This is the lowest tray shelf of a greenhouse cart, and it lies right over the service hatch. Datum: the cart's middle, y to the rear.

It rests on two rails 18 wide at x = ±272, with 6 mm through holes at y = −190, −50, 90, 230 and 365, and one in each rail's bent tail at x = ±197, y = 566. Posts of 15 diameter stand on the rails at y = −250 and 405. Rubber pads support it at x = 0, y = ±257. The hatch's lid, 366 x 466, is centred on the datum; its top is 2.5 above the rails, it carries load itself, and it must lift out by hand.

Under the shelf are deck screws with 4 mm hexagon sockets at x = ±203, y = 0 and ±230, and at x = 0 and ±200, y = 325. They must stay reachable. Three more, at x = 0 and ±200, y = −325, lie under a console that stands in front of the shelf, with its back at y = −284.

Load is 50 kg in trays. Wet soil; 30 a year.

The trays need one flat surface across shelf and lid, so the sheet is 2.5 thick, the same as the lid's height above the rails. I take 5052: light, and sound in wet soil under powder coat.

The opening is 369 x 469, 1.5 larger than the lid all round. A notch 70 long at each side lets fingers grip the lid's rim. Sharp cut edges could cut those fingers, or hands that load trays over the open sides, so the edges of notches, opening, lips, sides and tail are broken by 0.3 before coating. The program notes this for the maker and leaves it out of the solid. The strip left in front of the opening is only 45 wide, which is why the pad under its middle matters.

Raised screw heads would tilt the trays, so the 5 mm holes over the rails take flush studs, pressed in and nutted from below. The posts pass through 16 mm holes and seat on the rails, not on painted sheet. Nine 5.5 holes let a 4 mm key reach the deck's screws.

The sheet is 600 wide with a tapered tail carried by the bent rails, and 12 mm lips stop trays at both ends.

The model, in build123d:

```python
"""Bottom shelf."""

import math
from build123d import *

CLEAR = {3: 3.4, 4: 4.5, 5: 5.5, 6: 6.6, 8: 9, 10: 11}
SIDE_BOLTS = [(x, y) for x in (-203, 203) for y in (-230, 0, 230)]
END_BOLTS = [(x, y) for y in (-325, 325) for x in (-200, 0, 200)]
LID = (366, 466)
LID_PLAY = 1.5
FINGER_NOTCH = (21, 70)
FINGER_Y = -90
RAIL_X = 272
RAIL_REAR = 417
RAIL_BEND = 30
RAIL_BEND_R = 72
TAIL_SCREW_AT = 130
SHELF_T, SHELF_X, SHELF_FRONT, SHELF_REAR, TAIL_X, TAIL_Y, SHELF_LIP = 2.5, 300, -280, 420, 195, 612, 12
SHELF_LIP_R = 6
EDGE_BREAK = 0.3  # on the cut edges of notches, opening, lips, sides and tail, before coating; it is left out of the solid
POST_YS, SHELF_SCREW_YS = (-250, 405), (-190, -50, 90, 230, 365)
POST_HOLE = 16


def outline(*corners, mode=Mode.ADD):
    """A polygon in the open sketch; a third number rounds that corner."""
    with BuildSketch(mode=Mode.PRIVATE) as shape:
        Polygon(*[c[:2] for c in corners], align=None)
        for corner in corners:
            if len(corner) > 2 and corner[2]:
                fillet(shape.vertices().sort_by_distance((*corner[:2], 0))[0], corner[2])
    add(shape.sketch, mode=mode)


def both_sides(*corners):
    """The corners of a symmetric outline, from those of its +x half."""
    return [*corners, *[(-c[0], *c[1:]) for c in reversed(corners)]]


def plate(plane, t, *corners, mode=Mode.ADD):
    with BuildSketch(plane) as sketch:
        outline(*corners)
    extrude(sketch.sketch, amount=t, dir=plane.z_dir, mode=mode)


def holes(plane, spots, d, depth, travel=0, angle=0):
    """Holes from the plane along its normal; with travel they are slots."""
    with BuildSketch(plane) as sketch:
        with Locations(*spots):
            SlotCenterToCenter(travel, d, rotation=angle) if travel else Circle(d / 2)
    extrude(sketch.sketch, amount=depth, dir=plane.z_dir, mode=Mode.SUBTRACT)


def fold(plane, a, b, angle, t, radius=None):
    """Bends the sheet on plane along its edge a to b, inside radius t unless given. Gives the next leg's plane: x along the bend, y away from it."""
    start, end, radius = plane.from_local_coords(a), plane.from_local_coords(b), radius or t
    edge = Plane(start, x_dir=end - start, z_dir=plane.z_dir)
    axis = Axis(start + plane.z_dir * (radius + t if angle > 0 else -radius), edge.x_dir * math.copysign(1, angle))
    section = Face(Wire.make_polygon([start, end, end + plane.z_dir * t, start + plane.z_dir * t]))
    revolve(section, axis, abs(angle))
    turn = Axis((0, 0, 0), axis.direction)
    return Plane(axis.position + (start - axis.position).rotate(turn, abs(angle)), x_dir=edge.x_dir, z_dir=plane.z_dir.rotate(turn, abs(angle)))


def flange(plane, a, b, angle, t, length, r=0, spread=0):
    """A bend and its square leg; r rounds the free corners, spread widens the leg past the bend."""
    leg, w = fold(plane, a, b, angle, t), math.dist(a, b)
    steps = [(w + spread, t), (-spread, t)] if spread else []
    plate(leg, t, (0, 0), (w, 0), *steps[:1], (w + spread, length, r), (-spread, length, r), *steps[1:])
    return leg


def block(size, at=(0, 0, 0), r=0, mode=Mode.ADD):
    """A box that stands on the point at; r rounds its upright edges."""
    with BuildSketch(Plane(at)) as sketch:
        RectangleRounded(*size[:2], r) if r else Rectangle(*size[:2])
    extrude(sketch.sketch, amount=size[2], mode=mode)


POSTS = [(x, y) for x in (-RAIL_X, RAIL_X) for y in POST_YS]
SHELF_SCREWS = [(x, y) for x in (-RAIL_X, RAIL_X) for y in SHELF_SCREW_YS]
TAIL_START = Pos(-RAIL_BEND_R, RAIL_REAR) * Rot(0, 0, RAIL_BEND) * Pos(RAIL_BEND_R, 0)  # on a rail, where its bend ends
TAIL_SCREW = tuple((TAIL_START * Pos(0, TAIL_SCREW_AT)).position)[:2]
TAIL_SCREWS = [(side * (RAIL_X + TAIL_SCREW[0]), TAIL_SCREW[1]) for side in (-1, 1)]


def shelf_sheet(screw_hole):
    front, rear, leg = SHELF_FRONT + 2 * SHELF_T, TAIL_Y - 2 * SHELF_T, SHELF_LIP - 2 * SHELF_T
    with BuildPart() as shelf:
        plate(Plane.XY, SHELF_T, *both_sides((SHELF_X, front), (SHELF_X, SHELF_REAR, 10), (TAIL_X, rear - 10), (TAIL_X, rear)))
        flange(Plane.XY, (SHELF_X, front), (-SHELF_X, front), 90, SHELF_T, leg, r=SHELF_LIP_R)
        flange(Plane.XY, (-TAIL_X, rear), (TAIL_X, rear), 90, SHELF_T, leg, r=SHELF_LIP_R)
        holes(Plane.XY, POSTS, POST_HOLE, SHELF_T)
        holes(Plane.XY, SHELF_SCREWS + TAIL_SCREWS, screw_hole, SHELF_T)
    return shelf.part


plain = shelf_sheet(5)  # flush studs, painted over
with BuildPart() as shelf:
    add(plain)
    block((LID[0] + 2 * LID_PLAY, LID[1] + 2 * LID_PLAY, SHELF_T), r=3, mode=Mode.SUBTRACT)  # round the hatch lid
    for side in (-1, 1):
        block((2 * FINGER_NOTCH[0], FINGER_NOTCH[1], SHELF_T), (side * LID[0] / 2, FINGER_Y, 0), 12, Mode.SUBTRACT)  # fingers grip the lid's rim here
    # A key reaches nine of the deck's screws here, and the front three once the console is off; deck and rack then lift off as one.
    holes(Plane.XY, SIDE_BOLTS + END_BOLTS[3:], CLEAR[5], SHELF_T)

result = shelf.part
```
